A twin-hull pool skimmer hangs its port-side equipment on one upright wall, in sun and chlorinated water that stands 87 mm above the floor. In mm outboard of the midplane, then forward of midlength/up from the floor: the electronics box's 6.6 bosses end at 116, at -197 and -132/113 and 143; the bow beam's at 126, at 195 and 219/116; the motor pod's at 146, at -155.5 and -143.5/42. Outboard, the transom's end at 148.5, at -180/28 and -195/64; the bow cap's at 128.5, at 191/26 and 48; the hull shell's at 208, 215 and 219, at -70, 40 and 175/48, with four more along the top. The stern cover is screwed on aft. Leads with 10 mm plugs pass through the wall at -131.5/42 and 216/134, and to the box's sockets at -183.5, -164.5 and -145.5/115 and at -183.5 and -164.5/134. A 62 mm propeller turns at 113 outboard, 42 up. A basket weighing 1.35 kg full hangs by its rim, 122 outboard and 117.5 up, from this wall and the opposite one. A wheel drive sits outboard with its shaft at 124.6/98.8, an 11.4 spigot and three screws on a 22.5 radius; its gears, inboard, need shielding from floating debris. Yearly need: 60,000.

The inboard neighbours end at three distances from the midplane, so the wall has three faces, at 116, 126 and 146 mm, joined by steps. The deepest forms the propeller's recess and leaves 2 mm beside the blade tips.

It is an ASA moulding, 2.5 mm thick, and 3.4 mm on the slope ahead of the propeller's recess. The bosses of the box, beam and pod seat in flared rings 2.5 mm deep, which locate them before their screws go in.

Two ledges, 26 mm long and 14 mm deep, carry the basket's rim. With four in the boat, each takes 1.35 x 9.81 / 4 = 3.3 N. A thin upright rib on each ledge guides the basket home.

The wheel drive's spigot gets an 11.6 mm hole, with three 3.2 mm screw holes round it and two of 7 mm that clear the motor's screw heads. Inboard of them an open-topped trough wraps the gears from below and keeps debris off them.

CAD program (FreeCAD, mm):

```python
"""Port inner wall: the mirror image of the starboard one, which make_inner_wall draws, with the holes for the paddle wheel's drive and its plug.

x points to starboard from the midplane, so this wall lies at negative x; y points forward, z up.
"""

import math
import FreeCAD as App
import Part
from FreeCAD import Vector

WALL = 2.5
DRAFT = 1
PIN_DRAFT = 0.55
GAP = 0.3
BOSS, PILOT, CLEAR = 6.6, 2.3, 3.2  # for 2.9 tapping screws
SMALL_PILOT = 1.7
NEST, NEST_DEEP = 10.2, 2.5  # the flared ring that locates the end of a boss
STATION = 200
BEAM = (211, 229, 235)
RAIL_X, RAIL_Z = (124, 134.3, 139.7), (182, 183, 157.5)
HULL_TAPER = 1.5
SLOT_X = (128, 158)  # the side slot flares from its throat to its mouth; its corners and crowns at both:
SLOT_THROAT = [(-142, 132.3), (20, 131.8), (180, 118.8), (180, 121.2), (158, 146), (20, 160.5), (-112, 164), (-142, 134.7)]
SLOT_MOUTH = [(-164, 130), (20, 131), (190, 116.3), (190, 120), (171, 147), (20, 164.5), (-140, 169), (-164, 133.7)]
WALL_X, STERN_X, RECESS_X = 126, 116, 146  # its three faces: amidships, beside the dry box, beside the propeller
STERN_Y, STEP_Y, RECESS_Y, ROOF_Z = -221, -121, -112, 83
RAIL_SCREWS, RAIL_SCREW_DROP, SPACER = (-188, -58, 54, 174), 10, 13.5
WELLS, WELL_Z, WELL_BOSS = (-70, 40, 175), 48, 16
LEDGES, LEDGE_LONG = (-75, 110), 26  # carry the basket
TRANSOM_SCREWS, BOW_SCREWS = ((-180, 28), (-195, 64)), ((191, 26), (191, 48))
GUARD_SCREW, COVER_SCREW = (-171, 12), (136, 83.3)
RAIL_HOLES, RAIL_HOLE_D = ((122, -163), (122, -148)), 4
GEAR_GUARD, GEAR_GUARD_X = [(110, 104), (110, 85.3, 6), (173.5, 85.3, 12), (173.5, 117)], 109  # a trough that keeps floating debris from the gears
TRANSOM_Y, TRANSOM_RAKE = -181.6, 0.4  # a plane 1.8 behind its aft face, at z = 0, and how far that leans aft for each mm of height
BOX_Y = (-208, STEP_Y)
BOX_SIDE_SCREWS = [(y, z) for y in (-197, -132) for z in (113, 143)]
BOX_MID = sum(BOX_Y) / 2
PLUG_WAY = 11.5
SOCKET_PITCH, SOCKET_Z = 19, 115
SIDE_SOCKETS = {name: (BOX_MID + column * SOCKET_PITCH, SOCKET_Z + row * SOCKET_PITCH)
                for name, column, row in (("lamp", -1, 0), ("motor", 0, 0), ("wheel", 1, 0), ("horn", -1, 1), ("shoulder", 0, 1))}
HORN_LEAD = (216, 134)
BEAM_SCREWS = ((195, 116), (219, 116))
BASKET_TOP = 120
BASKET_RIM = 122
WHEEL = (150, 108)
MODULE = 1
GEAR_TEETH = 37
PINION_TEETH = 17
GEAR_CENTRES, PINION_DIP = MODULE * (GEAR_TEETH + PINION_TEETH) / 2, 20  # the pinion lies aft of the gear, clear above the water
PINION = (WHEEL[0] - GEAR_CENTRES * math.cos(math.radians(PINION_DIP)), WHEEL[1] - GEAR_CENTRES * math.sin(math.radians(PINION_DIP)))
GEARMOTOR_HOLES = [(-8.5, 0), (8.5, 0)]
SEAL_HUB = 11.4
CAN_EARS = [(22.5 * math.cos(math.radians(a)), 22.5 * math.sin(math.radians(a))) for a in (30, 150, 270)]
PROP = (113, 42)
POD_SCREWS = (-155.5, -143.5)
POD_LEAD_Y = -131.5


def point(axis, u, v, w):
    return Vector(*{"x": (w, u, v), "y": (u, w, v), "z": (u, v, w)}[axis])


def line_edge(a, b):
    return Part.LineSegment(a, b).toShape()


def arc_edge(a, b, c):
    return Part.Arc(a, b, c).toShape()


def fair(line, y):
    aft, middle, fore = line
    t = y / STATION
    return middle + (fore - aft) / 2 * t + ((fore + aft) / 2 - middle) * t * t


def lean(degrees):
    return math.tan(math.radians(degrees))


def rectangle(u0, u1, v0, v1, radius=0):
    return [(u0, v0, radius), (u1, v0, radius), (u1, v1, radius), (u0, v1, radius)]


def corner_ways(corners):
    """Each corner with its radius, and the directions that lead into it and out of it."""
    spots = [Vector(c[0], c[1], 0) for c in corners]
    return [(p, c[2] if len(c) > 2 else 0, (p - a).normalize(), (b - p).normalize())
            for c, a, p, b in zip(corners, spots[-1:] + spots, spots, spots[1:] + spots[:1])]


def inset(corners, by):
    """The outline moved inward; outward if by is negative."""
    ways = corner_ways(corners)
    hand = math.copysign(1, sum(a[0].cross(b[0]).z for a, b in zip(ways, ways[1:] + ways[:1])))
    moved = []
    for p, radius, into, out in ways:
        q = p + Vector(-into.y - out.y, into.x + out.x, 0) * (hand * by / (1 + into.dot(out)))
        moved.append((q.x, q.y, radius and max(radius - by * math.copysign(1, hand * into.cross(out).z), 0.3)))
    return moved


def outline(corners, axis, at):
    """The closed wire of lines and arcs."""
    arcs = []
    for p, radius, into, out in corner_ways(corners):
        spots = [p]
        if radius:
            half = math.acos(max(-1, min(1, into.dot(out)))) / 2
            run = radius * math.tan(half)
            spots = [p - into * run, p + (out - into).normalize() * (radius / math.cos(half) - radius), p + out * run]
        arcs.append([point(axis, s.x, s.y, at) for s in spots])
    edges = []
    for arc, following in zip(arcs, arcs[1:] + arcs[:1]):
        if len(arc) == 3:
            edges.append(arc_edge(*arc))
        if (following[0] - arc[-1]).Length > 1e-6:
            edges.append(line_edge(arc[-1], following[0]))
    return Part.Wire(edges)


def prism(corners, axis, start, end, draft=0):
    """The outline at start, extruded to end; it narrows on the way by the draft."""
    if not draft:
        return Part.Face(outline(corners, axis, start)).extrude(point(axis, 0, 0, end - start))
    return Part.makeLoft([outline(corners, axis, start), outline(inset(corners, abs(end - start) * lean(draft)), axis, end)], True, True)


def rod(centre, diameter, axis, start, end, draft=0):
    """A boss, pin or hole of that diameter at start."""
    base, way, length = point(axis, *centre, start), point(axis, 0, 0, end - start), abs(end - start)
    if not draft:
        return Part.makeCylinder(diameter / 2, length, base, way)
    return Part.makeCone(diameter / 2, diameter / 2 - length * lean(draft), length, base, way)


def pilot(centre, axis, start, end, diameter=PILOT):
    """The cored hole for a tapping screw that enters at start."""
    return rod(centre, diameter + 0.15, axis, start, end, PIN_DRAFT)


def nest(centre, axis, start, end):
    """A ring on a wall, flared toward its end, in which a boss seats."""
    return rod(centre, NEST, axis, start, end, DRAFT).cut(rod(centre, BOSS + 0.3, axis, start, end, -10))


def block(x0, x1, y0, y1, z0, z1):
    return Part.makeBox(x1 - x0, y1 - y0, z1 - z0, Vector(x0, y0, z0))


def side_slot(grow, reach):
    """The long opening under the hull's rail."""
    wires = []
    for x in reach:
        t = (x - SLOT_X[0]) / (SLOT_X[1] - SLOT_X[0])
        corners = [(a[0] + (b[0] - a[0]) * t, a[1] + (b[1] - a[1]) * t) for a, b in zip(SLOT_THROAT, SLOT_MOUTH)]
        p = [point("x", y, z, x) for y, z, _ in inset(corners, -grow)]
        wires.append(Part.Wire([edge for k in (0, 4) for edge in (arc_edge(*p[k:k + 3]), line_edge(p[k + 2], p[k + 3]), line_edge(p[k + 3], p[4 - k]))]))
    return Part.makeLoft(wires, True, True)


def plan_band(line, offset, ends, to_x, z0, z1):
    """What lies between a line of the hull, seen from above, and a plane x."""
    curve = [Vector(fair(line, y) + offset, y, z0) for y in (ends[0], sum(ends) / 2, ends[1])]
    back = [curve[2], Vector(to_x, ends[1], z0), Vector(to_x, ends[0], z0), curve[0]]
    wire = Part.Wire([arc_edge(*curve), *(line_edge(a, b) for a, b in zip(back, back[1:]))])
    return Part.Face(wire).extrude(Vector(0, 0, z1 - z0))


def rail_screws():
    """Each with its place and the face of the inner wall that it bears on."""
    return [((y, fair(RAIL_Z, y) - RAIL_SCREW_DROP), STERN_X if y < STEP_Y else WALL_X) for y in RAIL_SCREWS]


def wells():
    """Each with its place and the x at which the shell's boss begins."""
    return [((y, WELL_Z), round(fair(BEAM, y)) - WELL_BOSS) for y in WELLS]


def wall_faces(depth):
    """All that lies outboard of the inner wall's three faces."""
    faces = block(WALL_X + depth, 170, -240, 240, -10, 200)
    faces = faces.fuse(prism(rectangle(-235, STEP_Y - depth, 60, 195), "x", WALL_X + 5, STERN_X + depth, HULL_TAPER))
    roof = [(-245, -15), (RECESS_Y + depth, -15), (RECESS_Y + depth, ROOF_Z + depth - 0.3), (-245, ROOF_Z + depth - 0.3)]
    flared = [(-245, -15), (RECESS_Y + depth + 24, -15), (RECESS_Y + depth + 24, ROOF_Z + depth + 0.4), (-245, ROOF_Z + depth + 0.4)]
    return faces.cut(Part.makeLoft([outline(roof, "x", RECESS_X + depth), outline(flared, "x", 105 + depth)], True, True))


def wall_side(drop=0):
    """The inner wall's outline; its top lies under the lid's edge."""
    def wire(x, shrink):
        top = [point("x", y, fair(RAIL_Z, y) - 2 - drop - shrink, x) for y in (-196, 15, 226)]
        rest = inset([(226, 150), (226, 109), (199.5, 109), (199.5, 9), (176, 2.5), (TRANSOM_Y - 1, 2.5), (TRANSOM_Y - TRANSOM_RAKE * 76, 76),
                      (STERN_Y - 0.1, 78), (STERN_Y - 0.1, 160.5), (-196, 160.5), (-196, 170)], shrink)
        p = [point("x", y, z, x) for y, z, _ in rest[1:-1]]
        top[0].y, top[2].y = p[-1].y, p[0].y
        p = [top[2], *p, top[0]]
        return Part.Wire([arc_edge(*top), *(line_edge(a, b) for a, b in zip(p, p[1:]))])
    return Part.makeLoft([wire(110, 0.8), wire(160, -0.4)], True, True)


def make_inner_wall():
    back = WALL_X + WALL
    wall = wall_faces(0).cut(wall_faces(WALL))
    rim = block(STERN_X + 1, 145, -200, 230, 140, 200).common(wall_faces(1))
    wall = wall.fuse(rim.common(plan_band(RAIL_X, -GAP, (-262, 262), 90, 130, 200)).cut(wall_side(WALL)))
    corner = prism([(128, ROOF_Z - 1.8), (RECESS_X + 1, ROOF_Z - 2.2), (RECESS_X + 1, ROOF_Z + 1), (128, ROOF_Z + 1)], "y", -225, -205)
    wall = wall.fuse(corner.common(prism(rectangle(-230, -208, 70, 95), "x", 150, 125, 2)))
    wall = wall.common(wall_side())
    wall = wall.cut(side_slot(0.2, (120, 135)).common(block(110, 140, STEP_Y + 4, 200, 100, 200)))
    # Ledges and guide ribs for the basket
    for y in LEDGES:
        wall = wall.fuse(prism(rectangle(y - LEDGE_LONG / 2, y + LEDGE_LONG / 2, BASKET_TOP - 2 * WALL - 0.3, BASKET_TOP - WALL + 0.05), "x", WALL_X, 112, 0.6))
        wall = wall.fuse(prism(rectangle(y - 1.2, y + 1.2, BASKET_TOP - WALL - 1, BASKET_TOP + 3), "x", WALL_X, BASKET_RIM - 4, DRAFT))
    (aft, aft_top), (fore, fore_top) = GEAR_GUARD[0], GEAR_GUARD[-1]
    trough = inset([(aft, 125), *GEAR_GUARD[1:3], (fore, 125)], 2)
    guard = prism([*GEAR_GUARD, (fore - 4, fore_top), (aft + 4, aft_top)], "x", WALL_X, GEAR_GUARD_X, 0.6)
    wall = wall.fuse(guard.cut(prism(trough, "x", WALL_X, GEAR_GUARD_X - 1, -0.6)))
    # Nests for the bosses of the dry box, bow beam, pod, transom and bow cap
    pod_screws = [(y, PROP[1]) for y in POD_SCREWS]
    for spots, face, way in ((BOX_SIDE_SCREWS, STERN_X, -1), (BEAM_SCREWS, WALL_X, -1), (pod_screws, RECESS_X, -1), (TRANSOM_SCREWS, RECESS_X + WALL, 1), (BOW_SCREWS, back, 1)):
        wall = wall.fuse([nest(at, "x", face, face + way * NEST_DEEP) for at in spots])
    # Spacers and wells for the shell's screws; each well ends in a nest
    for at, face in rail_screws():
        wall = wall.fuse(rod(at, BOSS + 0.4, "x", face + 1, face + SPACER, DRAFT))
        wall = wall.cut(rod(at, CLEAR, "x", face, face + SPACER, -PIN_DRAFT))
    for at, x in wells():
        wall = wall.fuse([rod(at, 11, "x", x, WALL_X + 1, -DRAFT), nest(at, "x", x, x + NEST_DEEP)])
        wall = wall.cut([rod(at, 7, "x", x - WALL, WALL_X - 1, -DRAFT), rod(at, CLEAR, "x", x - WALL - 1, x)])
    wall = wall.fuse(rod(GUARD_SCREW, BOSS, "x", RECESS_X + 1, RECESS_X + 9, DRAFT))
    wall = wall.cut(pilot(GUARD_SCREW, "x", RECESS_X, RECESS_X + 9))
    wall = wall.cut(rod(COVER_SCREW, SMALL_PILOT, "y", STERN_Y - 1, STERN_Y + 9))
    wall = wall.cut([rod(at, CLEAR, "x", STERN_X, STERN_X + WALL) for at in BOX_SIDE_SCREWS])
    wall = wall.cut([rod(at, PLUG_WAY, "x", STERN_X, STERN_X + WALL) for name, at in SIDE_SOCKETS.items() if name != "wheel"])
    wall = wall.cut([rod(at, RAIL_HOLE_D, "z", 175, 190) for at in RAIL_HOLES])
    wall = wall.cut([rod(at, CLEAR, "x", WALL_X, back) for at in (*BEAM_SCREWS, *BOW_SCREWS)])
    wall = wall.cut([rod(at, CLEAR, "x", RECESS_X, RECESS_X + WALL) for at in (*TRANSOM_SCREWS, *pod_screws)])
    wall = wall.cut([rod((POD_LEAD_Y, PROP[1]), PLUG_WAY, "x", RECESS_X, RECESS_X + WALL), rod(HORN_LEAD, PLUG_WAY, "x", WALL_X, back)])
    return wall.removeSplitter()


wall = make_inner_wall().mirror(Vector(0, 0, 0), Vector(1, 0, 0))
for spots, size in (([(0, 0)], SEAL_HUB + 0.2), (GEARMOTOR_HOLES, 7), (CAN_EARS, CLEAR)):
    wall = wall.cut([rod((PINION[0] + u, PINION[1] + v), size, "x", -WALL_X, -WALL_X - WALL) for u, v in spots])
wall = wall.cut(rod(SIDE_SOCKETS["wheel"], PLUG_WAY, "x", -STERN_X, -STERN_X - WALL))

result = wall
Part.show(result)
```
